- Four of these tie the legs of a router's welded stand, two at each end, one low and one high. 1,200 a year.
- Each fits between two leg faces 537 mm apart. Datum: the middle of that gap.
- An upright sheet wall of the electrical bay lies against the face toward the machine's middle. That face is flush with the legs, and the wall runs on over the left leg. M5 screws hold it at 155 and 245 mm to the left, at mid-height. The back of the wall cannot be reached.
- A 30 mm square steel post stands against the same face, 113 mm to the left.
- The low rails carry two tank bearers on top, about 80 N at each crossing.
- Side force from the machine: 230 N at bed height, 530 mm above the floor, shared by both ends.
- One shape should serve all four places.

The rail mainly keeps the legs square. Half the side force, 115 N at 530 mm, makes 61 N m in each end frame, or about 15 N m at each of four corners. A 30 x 60 x 2 mm tube of S235, standing on edge, has a section modulus of 5,300 mm³, so that is 3 MPa. The tanks add little.

The tube is sawn to 537 mm and welded between the legs. Its 60 mm height gives a long weld at each corner. At the left leg, the weld on the face toward the machine's middle is ground flush, or its bead would hold the sheet wall off the rail.

With the back of the screws out of reach, the thread has to sit in the tube wall. A 2 mm wall is too thin to tap for M5, so two 7 mm holes take rivet nuts. They go through one wall only and are drilled in a jig. They sit at mid-height, so the same rail fits low and high, front and rear.

The part in build123d (millimetres):

```python
"""Cross rail. It runs along z from the middle of the gap, with the machine's left at -z; -x faces the machine's middle, and y is upright."""

from functools import cache
from itertools import pairwise, product as combinations
from build123d import *

RIGHT = Vector(1, 0, 0)
LEFT = -RIGHT
CUT = Mode.SUBTRACT


def pair(half, middle=0):
    return (middle - half, middle + half)


def grid(x, y, z=0):
    """Every combination of the given values, as points."""
    return [Vector(p) for p in combinations(*(v if isinstance(v, tuple) else (v,) for v in (x, y, z)))]


RIVET_HOLE = {4: 6, 5: 7}
SHEET = 1.5
CABINET_X = 400
FAN_X = -200
LEG = 100
TUBE_W = 30
TUBE_H = 60
TUBE_WALL = 3
LIGHT_WALL = 2
STAND_X = CABINET_X - SHEET
LEG_X = STAND_X - TUBE_W - LEG / 2
BULKHEAD_SCREW_X = pair(45, FAN_X)


def block(x, y, z, mode=Mode.ADD, on=Plane.XY):
    """A box between the given limits."""
    with Locations(on.location * Pos(sum(x) / 2, sum(y) / 2, sum(z) / 2)):
        Box(abs(x[1] - x[0]), abs(y[1] - y[0]), abs(z[1] - z[0]), mode=mode)


def rounds(points, way, d, span, mode=Mode.ADD):
    """Cylinders along way, over span from each point."""
    with Locations(*[Plane(Vector(p) + way * (sum(span) / 2), z_dir=way) for p in points]):
        Cylinder(d / 2, abs(span[1] - span[0]), mode=mode)


def holes(points, way, d, depth):
    """Holes in a face that looks along way."""
    rounds(points, way, d, (-depth, 0), CUT)


def outline(points, radius=0):
    with BuildSketch() as sketch:
        area = sum(a[0] * b[1] - a[1] * b[0] for a, b in pairwise([*points, points[0]]))
        Polygon(*(points if area > 0 else points[::-1]), align=None)
        if radius:
            fillet(sketch.vertices(), radius)
    return sketch.sketch


def oblong(x, y, radius=0):
    return outline([(x[0], y[0]), (x[1], y[0]), (x[1], y[1]), (x[0], y[1])], radius)


def prism(sketch, z, mode=Mode.ADD, on=Plane.XY, taper=0):
    """Extrudes a sketch, or a list of them, between two heights."""
    faces = [on.offset(z[0]) * face for one in (sketch if isinstance(sketch, list) else [sketch]) for face in one.faces()]
    extrude(faces, amount=z[1] - z[0], taper=taper, mode=mode)


def tube(w, h, z, wall=TUBE_WALL):
    prism(oblong(pair(w / 2), pair(h / 2), wall), z)
    block(pair(w / 2 - wall), pair(h / 2 - wall), z, CUT)


@cache
def make_cross_rail():
    with BuildPart() as rail:
        tube(TUBE_W, TUBE_H, pair(LEG_X - LEG / 2), LIGHT_WALL)
        holes(grid(-TUBE_W / 2, 0, BULKHEAD_SCREW_X), LEFT, RIVET_HOLE[5], LIGHT_WALL)
    return rail.part


result = make_cross_rail()
```
